- Job: stiffen two kinds of thin steel panel in an air shower against air pressure.
- Panel A: 1.0 mm sheet, held at its sides 740 mm apart, under 700 Pa. Stiffeners run across it in rows 340 mm apart.
- Air flows up past panel A in a gap 55 mm deep, crosswise to the stiffener, and should lose no more than a quarter of that depth.
- Panel B: 1.5 mm sheet, 450 Pa. It is fitted through an opening 626 mm wide with the stiffeners on its back.
- Panel B carries 150 mm round nozzles in rows 340 mm apart; a stiffener lies midway between rows.
- Closed air spaces, 18 to 26 °C; spray coating may not reach every side.
- 3,200 a year, one design for both panels.

Height is scarce, so the section has to work at 12 mm, which takes 22% of the air gap. A top hat of 1.0 mm sheet, 30 mm wide with 12 mm brims, gives two webs and flat feet that can be spot-welded. It is 54 mm wide overall and fits easily between the nozzles.

On panel A each rib carries 700 Pa x 0.34 m = 238 N/m. Over 740 mm the moment is 16 N m, and the hat alone sees about 55 MPa.

The length is 610 mm, which leaves 8 mm at each end in the 626 mm opening. On panel A the rib therefore stops 65 mm short of each side, and there the 1.0 mm sheet bends alone. At the rib's end the moment is 238 N/m x 0.065 m x 0.675 m / 2 = 5.2 N m, which makes about 92 MPa on average across 340 mm of sheet. This, not the hat, is the most stressed spot. The average is below the 140 MPa or so at which soft steel sheet begins to yield, but the moment leaves the hat over only 54 mm of width, so the sheet right at the rib's end bears well more than the average and may yield. Before the series starts, a panel A must be held at 700 Pa and then searched for lasting dents at the rib ends. If it has any, each row on panel A needs two of these ribs side by side, one moved up to each side of the panel. The rib is laser-cut and folded, brims first. Galvanised sheet protects the faces that the coating misses.

CAD program (FreeCAD, mm):

```python
"""Rib."""

import math

import FreeCAD as App
import Part
from FreeCAD import Vector

SHEET = 1.0
RIB_L, RIB_W, RIB_H, RIB_BRIM = 610, 30, 12, 12  # top-hat stiffener


def line(a, b):
    return Part.LineSegment(a, b).toShape()


def rounded(points, radii):
    """The edges of a polyline with an arc at each inner corner."""
    edges = []
    start = points[0]
    for a, p, b, r in zip(points, points[1:], points[2:], radii):
        u = (a - p).normalize()
        v = (b - p).normalize()
        half = u.getAngle(v) / 2
        first = p + u * (r / math.tan(half))
        last = p + v * (r / math.tan(half))
        middle = p + (u + v).normalize() * (r / math.sin(half) - r)
        edges += [line(start, first), Part.Arc(first, middle, last).toShape()]
        start = last
    return edges + [line(start, points[-1])]


def folded(path, t, radius):
    """The section, in the YZ plane, of a strip that is folded along path, with the metal on its left; radius: inside."""
    points = [Vector(0, y, z) for y, z in path]
    ways = [(b - a).normalize() for a, b in zip(points, points[1:])]
    lefts = [Vector(0, -w.z, w.y) for w in ways]
    far = [p + (a + b) * (t / (1 + a.dot(b))) for p, a, b in zip(points, lefts[:1] + lefts, lefts + lefts[-1:])]
    turns_left = [a.cross(b).x > 0 for a, b in zip(ways, ways[1:])]
    near_edges = rounded(points, [radius + t * left for left in turns_left])
    far_edges = rounded(far, [radius + t * (not left) for left in turns_left])
    edges = near_edges + [line(points[-1], far[-1])] + far_edges[::-1] + [line(far[0], points[0])]
    return Part.Face(Part.Wire(edges))


def top_hat(wide, high, brim, t):
    side = wide / 2 - t
    return folded([(-wide / 2 - brim, 0), (-side, 0), (-side, high - t), (side, high - t), (side, 0), (wide / 2 + brim, 0)], t, t)


def along_x(section, length):
    return section.translated(Vector(-length / 2, 0, 0)).extrude(Vector(length, 0, 0))


length = RIB_L
high = RIB_H
t = SHEET

rib = along_x(top_hat(RIB_W, high, RIB_BRIM, t), length)

result = rib
Part.show(result)
```
